A guard door 274 mm wide and 1,054 mm high needs a top and a bottom rail, 72 a year in all. Each fits between two stiles that are 35 mm wide and 20 mm thick, so 204 mm apart, and meets them on an axis 12 mm in from the door's outer edge. A 5 mm acrylic pane, wrapped in rubber 1 mm thick when squeezed, enters the rail by 8 mm with its rubber. The door weighs 6 kg and hangs from one stile, so the rails carry the other stile, their share of the pane and a 50 N pull on the handle. Hands touch the door all day.

Rail and stiles should meet flush and hold the pane all round, so I cut the rail from a 35 x 20 mm door profile in 6063 aluminium. Its outer faces are closed and smooth to wipe. A groove 7 mm wide and 8 mm deep faces the pane: 5 mm of acrylic and two 1 mm walls of rubber fill it.

The length is 204 mm, sawn square, because the ends bear flat on the stiles and set the door's corners. The 5 mm core lies 12 mm from the outer edge, clear of the groove, and is tapped M6 for 18 mm at each end. One screw a corner draws the joint tight, and the pane in its groove helps to keep the frame square.

CAD program (CadQuery, mm):

```python
"""Narrow door rail."""

import cadquery as cq

BAY_NARROW = 280
DOOR_GAP = 3
DOOR_BAR = 35
DOOR_T = 20
DOOR_CORE = 12
GROOVE_W = 7
GROOVE_D = 8


def tapped_ends(body, points, length, m, depth):
    bottom = cq.Workplane("XY").pushPoints(points).circle(m / 2).extrude(depth)
    top = cq.Workplane("XY", origin=(0, 0, length)).pushPoints(points).circle(m / 2).extrude(-depth)
    return body.cut(bottom).cut(top)


def door_bar(length):
    """Door profile along z: closed faces, a glazing groove toward +x and a core for M6."""
    bar = (
        cq.Workplane("XY")
        .box(DOOR_BAR, DOOR_T, length, centered=(False, True, False))
        .edges("|Z")
        .fillet(1)
    )
    groove = cq.Workplane("XY").center(DOOR_BAR, 0).rect(2 * GROOVE_D, GROOVE_W).extrude(length)
    core = cq.Workplane("XY").center(DOOR_CORE, 0).circle(2.5).extrude(length)
    return bar.cut(groove).cut(core)


bay = BAY_NARROW

length = bay - 2 * DOOR_GAP - 2 * DOOR_BAR
result = tapped_ends(door_bar(length), [(DOOR_CORE, 0)], length, 6, 18)
```
